Residents hear the operator through a loudspeaker on each side of a robot's round body, and each speaker needs a cover that lets speech out and keeps fingers off the cone. Heights count outward from the flat floor of a 74 mm round recess in the body. The body's skin is a cylinder of about 184 mm radius, some 6 mm above that floor at the middle. The speaker has a 50 mm square flange whose front is at 9 mm. The recess floor has 3.4 mm holes 31 mm either side of the middle, reached from inside the body. The cover may stand out 25 mm at most, so that it doesn't catch on door frames. Ten a year.

Door frames and sleeves should slide off, so the cover is a shallow dome, part of a sphere of 82 mm radius, 23 mm high and 2.5 mm thick. Cut to the body's curve, it comes out wider than it is high. Its rim ends in an upright land of 1.2 mm, because a feather edge doesn't sinter. It is printed in PA12 with the crown up, then filled and painted.

Speech needs open area close to the cone. There are 91 holes of 3 mm on a 4 mm pitch, so 91 x 7.07 = 640 mm2, and they are too small for a finger. A duct with a 45 mm bore starts 0.3 mm above the speaker and joins the dome, so the sound goes out through the grille and not into the hollow around it.

Two 8 mm bosses reach down to the recess floor and hold M3 inserts. The screws come from inside the body, so nothing shows.

CAD program (CadQuery, mm):

```python
"""Pod."""

import math
import cadquery as cq

SIDES = (1, -1)
INSERT_LENGTH = {3: 6, 4: 8, 5: 10}
BARREL_Z, BARREL_R, CREASE_Z, CREASE_R = 124, 182, 360, 185
POD_Z = 300
POD_TOP = 201
POD_R = 82
POD_SEAT = 178
POD_SCREW = 31
POD_WALL, POD_LAND = 2.5, 1.2  # the rim ends in an upright land, since a feather edge doesn't sinter
SPEAKER_LIFT, GRILLE_HOLE, GRILLE_PITCH, GRILLE_RINGS, DUCT_BORE, DUCT_WALL = 6, 3, 4, 5, 45, 2


def circle(pcd, start=45, count=4):
    return [(pcd / 2 * math.cos(a), pcd / 2 * math.sin(a)) for a in (math.radians(start + k * 360 / count) for k in range(count))]


def insert_hole(d, places):
    """The seat of a heat-set insert, with room above it for the screw's tip."""
    end = INSERT_LENGTH[d]
    seat = cq.Workplane().pushPoints(places).circle((d + 1) / 2).extrude(end)
    return seat.union(cq.Workplane().pushPoints(places).circle(d / 2 + 0.25).extrude(end + 2))


def skin_radius(z, depth=0):
    """The barrel's radius at a height, so deep under the skin."""
    return BARREL_R + (CREASE_R - BARREL_R) * (z - BARREL_Z) / (CREASE_Z - BARREL_Z) - depth


def trunk(depth=0):
    """The barrel behind the pod, lying along y with its axis in the workplane's origin."""
    low, high = POD_Z - 100, POD_Z + 100
    return (
        cq.Workplane("YZ", origin=(0, 0, POD_LAND - POD_SEAT))
        .polyline([
            (low - POD_Z, 0),
            (low - POD_Z, -skin_radius(low, depth)),
            (high - POD_Z, -skin_radius(high, depth)),
            (high - POD_Z, 0),
        ])
        .close()
        .revolve(360, (0, 0), (1, 0))
    )


SPEAKER_T = 3


def make_pod():
    """A dome that sits on the barrel; z points outward from the floor of the recess."""
    height = POD_TOP - POD_SEAT
    centre = cq.Workplane(origin=(0, 0, height - POD_R))
    pod = centre.sphere(POD_R).cut(centre.sphere(POD_R - POD_WALL)).cut(trunk(-0.1))
    rim = pod.faces("%CONE").val()
    land = cq.Solid.extrudeLinear(rim, cq.Vector(0, 0, -POD_LAND))
    pod = pod.union(cq.Workplane(obj=land))

    # Bosses, duct and grille
    screws = [(s * POD_SCREW, 0) for s in SIDES]
    bosses = cq.Workplane().pushPoints(screws).circle(4).extrude(height).intersect(centre.sphere(POD_R - 1))
    pod = pod.union(bosses).cut(insert_hole(3, screws))
    duct_z = SPEAKER_LIFT + SPEAKER_T + 0.3
    duct = (
        cq.Workplane(origin=(0, 0, duct_z))
        .circle(DUCT_BORE / 2 + DUCT_WALL)
        .circle(DUCT_BORE / 2)
        .extrude(height - 5 - duct_z)
    )
    spots = [(0, 0)] + [spot for k in range(1, GRILLE_RINGS + 1) for spot in circle(2 * k * GRILLE_PITCH, 0, 6 * k)]
    grille = cq.Workplane(origin=(0, 0, 10)).pushPoints(spots).circle(GRILLE_HOLE / 2).extrude(height + 1 - 10)
    return pod.union(duct).cut(grille)


result = make_pod()
```
